Air currents and stray light inside the closed base of an analytical balance must be kept off its coil, magnet and position sensor. The cover stands on two M3 bosses, 40 mm either side of the centre line and 85 mm behind the pan axis; heights count from their tops. Inside are a 42 mm magnet centred at 111.5 mm and a circuit board 48 mm wide that ends at 142.5 mm, with its plug reaching height 49; a fixed block 12 mm wide and 38.5 mm high and a moving beam 16 mm wide enter from the front. A 3 mm cable comes down at 119 mm, 10 mm left of centre, the deck above lies at height 56.5 and rises to 63 over the cable, and a wall stands 147 mm behind the axis. In front, a 48 mm weight centred on the pan axis reaches 24 mm behind it. A self-adhesive foam pad of 32 x 18 x 3 mm, with a hole for the cable, goes on top of the cover. 3,000 are needed yearly.

A folded hood in 1.5 mm 5052-H32 is light, non-magnetic beside the magnet, and evens out temperature around the cell. It is laser-cut flat; the feet are folded first, then the sides, then the end walls between them.

It is 60 mm wide and runs from 27 to 145.5 mm behind the axis, which leaves 3 mm to the weight in front and 1.5 mm behind the board. The top is at 54.5 mm, 2 mm under the deck. The end walls stop 0.5 mm short of the sides, so that they fold without touching.

The front wall has a notch 19 mm wide that reaches 40 mm up: 1.5 mm clear of the beam at each side and of the block's top. A slot of 22 x 8 mm in the roof passes the cable with its plug; the foam pad then closes it round the cable. The feet have 4.4 mm holes, so the hood can be shifted before tightening. Below, it stays open to the still air of the base.

The model, in build123d:

```python
"""Cell cover. A hood with four walls; the front one is notched for block and lever.

The origin lies on the pan's axis, 21.5 mm below the tops of the bosses; y runs to the rear.
"""

from math import radians, tan
from build123d import *

DRAFT = 2
BOSS_Z = 21.5
LOOMS = {"display": (-40, -40), "cell": (14, -10), "motor": (44, 34), "park": (57, 44)}  # x of the header and of the way down
LOOM_Y = 119
BLOCK_T = 12
BLOCK_Z = (18, 60)
LINK_Y = 12.5
FULCRUM_Y = 21.5
RATIO = 10
COIL_Y = FULCRUM_Y + RATIO * (FULCRUM_Y - LINK_Y)
WASHER_T = 0.5
SHEET_T = 1.5
LEVER_X = BLOCK_T / 2 + WASHER_T + SHEET_T
CELL_HEADER = (LOOMS["cell"][1], LOOM_Y - COIL_Y)
COVER_X, COVER_Y, COVER_TOP_Z, COVER_SCREWS = 30, (27, 145.5), 76, [(-40, 85), (40, 85)]
COVER_SLOT = (22, 8)
STANDING, HANGING = (Align.CENTER, Align.CENTER, Align.MIN), (Align.CENTER, Align.CENTER, Align.MAX)
SIDES = (-1, 1)


def slope(angle):
    return tan(radians(angle))


def pad(x, y, tip_z, root_z, draft=DRAFT, radius=0, plane=Plane.XY):
    """A drafted block that spans x and y at its tip."""
    with BuildPart() as piece:
        for z in (tip_z, root_z):
            grow = abs(z - tip_z) * slope(draft)
            with BuildSketch(plane.offset(z)) as level:
                with Locations((sum(x) / 2, sum(y) / 2)):
                    Rectangle(abs(x[1] - x[0]) + 2 * grow, abs(y[1] - y[0]) + 2 * grow)
                if radius:
                    fillet(level.vertices(), radius + grow)
        loft(ruled=True)
    return piece.part


def bend(plane, at, length, quadrant):
    """A right-angled bend in sheet, inside radius one thickness, about the point at."""
    with BuildPart() as piece:
        with BuildSketch(plane):
            with Locations(at):
                Circle(2 * SHEET_T)
                Circle(SHEET_T, mode=Mode.SUBTRACT)
                Rectangle(4, 4, align=tuple(Align.MIN if q > 0 else Align.MAX for q in quadrant), mode=Mode.INTERSECT)
        extrude(amount=length)
    return piece.part


def trough(half_width, y, z, way):
    """The web of a sheet channel with its two bends: outer face at z, legs toward way."""
    end, flat = Plane.XZ.offset(-y[1]), half_width - 2 * SHEET_T
    with BuildPart() as piece:
        add(pad((-flat, flat), y, z, z + way * SHEET_T, 0))
        add([bend(end, (s * flat, z + way * 2 * SHEET_T), y[1] - y[0], (s, -way)) for s in SIDES])
    return piece.part


length, root, tip = COVER_Y[1] - COVER_Y[0], BOSS_Z + 2 * SHEET_T, COVER_SCREWS[1][0] + 7
top, eaves, flat, inside = (COVER_Y[0] + 2 * SHEET_T, COVER_Y[1] - 2 * SHEET_T), COVER_TOP_Z - 2 * SHEET_T, COVER_X - 2 * SHEET_T, COVER_X - SHEET_T - 0.5
with BuildPart() as cover:
    add(trough(COVER_X, top, COVER_TOP_Z, -1))
    for s, end, edge in zip(SIDES, COVER_Y, top):
        add(pad((s * (COVER_X - SHEET_T), s * COVER_X), COVER_Y, root, eaves, 0))
        add(bend(Plane.XZ.offset(-COVER_Y[1]), (s * (COVER_X + SHEET_T), root), length, (-s, -1)))
        add(pad((s * (COVER_X + SHEET_T), s * tip), COVER_Y, BOSS_Z, BOSS_Z + SHEET_T, 0))
        add(bend(Plane.YZ.offset(-flat), (edge, eaves), 2 * flat, (s, 1)))
        with Locations((0, end - s * SHEET_T / 2, root)):
            Box(2 * inside, SHEET_T, eaves - root, align=STANDING)
    with Locations((0, COVER_Y[0], BLOCK_Z[1] + 1.5)):
        Box(2 * LEVER_X + 3, 4 * SHEET_T, BLOCK_Z[1], align=HANGING, mode=Mode.SUBTRACT)
    with Locations([(x, y, BOSS_Z) for x, y in COVER_SCREWS]):
        Cylinder(2.2, 4 * SHEET_T, mode=Mode.SUBTRACT)
    with BuildSketch(Plane.XY.offset(COVER_TOP_Z)):
        with Locations((CELL_HEADER[0], LOOM_Y)):
            SlotOverall(*COVER_SLOT)
    extrude(amount=-SHEET_T, mode=Mode.SUBTRACT)

result = cover.part
```
